When crews drag our underwater vehicle over a gunwale, its belly rubs. Design the strip that takes the wear under the battery section, a painted aluminium pressure tube 324 mm in diameter.

Stations are mm aft of the nose. Another strip ends ahead of you at 1149.5; leave a gap, because the hull parts here. A bulkhead's flange, flush with the hull, fills 1145 to 1155; your tube begins at 1155 and must come away from it. The next hull joint begins at 2135; stop short of it. Two steel bands, 35 mm wide, cross the belly at 1226 and 1670, with their outer faces 4.8 mm off the hull. They are fitted before you and must stay free to be tightened.

No hole may enter the pressure wall. The vehicle weighs about 300 kg and works in salt water to 600 m. We build twelve a year.

PVC takes the rubbing instead of the paint, doesn't corrode and is cheap to replace. The strip is routed from sheet and bonded on, since no screw may enter the tube.

It is 20 mm wide and 10 mm high, so it stands 5.2 mm prouder than the bands and touches first. On a 324 mm hull a flat 20 mm wide lifts only 0.3 mm at its edges, which the adhesive fills; the back needs no curve.

It runs from station 1150.5 to 2100. That leaves 1 mm to the next strip and 35 mm to the next joint. The first 4.5 mm lie over the bulkhead's flange and must stay unbonded, or the strip would tie the tube to the bulkhead. Start the adhesive at 1160, so that what squeezes out stays off the seam at 1155; the hull joint can then open.

Two notches let the bands pass underneath. Each is 37 mm long and 5.3 mm deep, giving 1 mm at each side of the band and 0.5 mm over it, with 4.7 mm of PVC left. Stop the adhesive 5 mm short of each notch too, or what squeezes out would stick to the band. The aft end has a 5 mm chamfer so that it doesn't catch; the fore end, which faces the next strip, has 1 mm.

The part in CadQuery (millimetres):

```python
"""Keel strip."""

import cadquery as cq

HULL_D = 324
HULL_R = HULL_D / 2
BULKHEAD_X = (550, 1150, 2140, 3040)  # nose, payload, battery and wet section each end at one
KEEL_X, KEEL_W, KEEL_H, KEEL_CHAMFER, KEEL_GAP = (645, 2100), 20, 10, 5, 1
EYE_X = (1448, 3317)
BAND_PITCH = 444
BAND_W = 35
BAND_T = 2.5
LINER_T, LINER_SQUEEZE = 3, 0.7  # at full depth the hull gives 0.2 of it back
BAND_R = HULL_R + LINER_T - LINER_SQUEEZE

BAND_X = [[x + way * BAND_PITCH / 2 for way in (-1, 1)] for x in EYE_X]
KEEL_NOTCH = (BAND_W + 2, BAND_R + BAND_T + 0.5 - HULL_R)
KEELS = {"Fore keel strip": (KEEL_X[0], BULKHEAD_X[1] - KEEL_GAP / 2), "Keel strip": (BULKHEAD_X[1] + KEEL_GAP / 2, KEEL_X[1])}


def keel(name):
    """A rubbing strip, bonded on so that no screw enters the pressure wall; one length to each tube. The front bands pass under it."""
    start, end = KEELS[name]
    first, last = (KEEL_CHAMFER if x in KEEL_X else 1 for x in (start, end))
    side = [(start, 0), (end, 0), (end, last - KEEL_H), (end - last, -KEEL_H), (start + first, -KEEL_H), (start, first - KEEL_H)]
    strip = cq.Workplane("XZ").polyline(side).close().extrude(KEEL_W / 2, both=True)
    notches = (
        cq.Workplane("XY")
        .pushPoints([(x, 0) for x in BAND_X[0] if start < x < end])
        .rect(KEEL_NOTCH[0], KEEL_W)
        .extrude(-KEEL_NOTCH[1])
    )
    return strip.cut(notches)


result = keel("Keel strip")
```
